Seven loaded levels in a battery cabinet hang on uprights that stand between the base, 117 mm above the floor, and the top ring at 1,368.5 mm. Shelf sides come within 0.5 mm of the upright's inner face. Each level is held by two M5 screws, 20 mm either side of the upright's centreline, at heights from 170 to 1,220 mm in steps of 175; a screw carries about 170 N and the foot of the upright 2.1 kN. A removable side panel, whose inside lies 28.8 mm outboard of that inner face, is screwed to three pressed-in sleeves of 7.1 mm diameter at heights 225, 745 and 1,265. These sit 20 mm to one side of the centreline, and which side depends on the corner. Yearly need: 6,000, for indoor use.

The inner face must stay flat for the shelves, so the stiffening goes outboard. I fold a channel 80 mm wide and 24 mm deep from 2 mm DC01, with its flanges towards the side panel; they stop 4.8 mm short of it.

Two millimetres is little thread for a screw that carries a shelf. Each of the 14 shelf holes is therefore drawn into a collar 1.2 mm high on the outboard side, for 3.2 mm of M5 thread and nothing in the shelf's way. The turret punch forms the collars in the flat sheet before folding.

The sleeve holes are punched on both sides of the centreline, six in all, so that one part fits any of its corners. Across a pair of them about 215 mm² of steel remains, and 2.1 kN gives 10 MPa. The upright is welded in by its ends and powder-coated with the frame, its threads masked.

CAD program (CadQuery, mm):

```python
"""Upright."""

import cadquery as cq

HEIGHT = 1400
FLOOR_GAP = 87
T_FRAME = 2
T_SHEET = 1.5
COLLAR_H = 1.2
RING_H = 30
RING_TOP = HEIGHT - T_SHEET
POST_Z = (FLOOR_GAP + RING_H, RING_TOP - RING_H)
UPRIGHT_W = 80
UPRIGHT_D = 24
UPRIGHT_HOLES = (-20, 20)
PANEL_SCREW_Z = (225, 745, 1265)
ROWS = 6
ROW_PITCH = 175
FIRST_ROW = 150
ROW_Z = [FIRST_ROW + k * ROW_PITCH for k in range(ROWS)]
DECK_Z = FIRST_ROW + ROWS * ROW_PITCH
SCREW_RISE = 20
STANDOFF_HOLE = 7.1
TAP_D = 5

UPRIGHT_TAPS = [(y, z + SCREW_RISE) for y in UPRIGHT_HOLES for z in ROW_Z + [DECK_Z]]
PANEL_SCREWS = [(y, z) for y in UPRIGHT_HOLES for z in PANEL_SCREW_Z]

# Folded channel, open towards +X, with an inside radius of one thickness
length = POST_Z[1] - POST_Z[0]
inside = (
    cq.Workplane("XY", origin=(T_FRAME, 0, POST_Z[0]))
    .box(UPRIGHT_D, UPRIGHT_W - 2 * T_FRAME, length, centered=(False, True, False))
    .edges("|Z and <X")
    .fillet(T_FRAME)
)
upright = (
    cq.Workplane("XY", origin=(0, 0, POST_Z[0]))
    .box(UPRIGHT_D, UPRIGHT_W, length, centered=(False, True, False))
    .edges("|Z and <X")
    .fillet(2 * T_FRAME)
    .cut(inside)
)

# Tapped collars, drawn from the first face of the sheet out beyond its second
collars = (
    cq.Workplane("YZ")
    .pushPoints(UPRIGHT_TAPS)
    .circle((TAP_D + T_FRAME) / 2)
    .extrude(T_FRAME + COLLAR_H)
)
taps = (
    cq.Workplane("YZ")
    .pushPoints(UPRIGHT_TAPS)
    .circle(TAP_D / 2)
    .extrude(T_FRAME + COLLAR_H)
)
screw_holes = (
    cq.Workplane("YZ")
    .pushPoints(PANEL_SCREWS)
    .circle(STANDOFF_HOLE / 2)
    .extrude(T_FRAME)
)

result = upright.union(collars).cut(taps).cut(screw_holes)
```
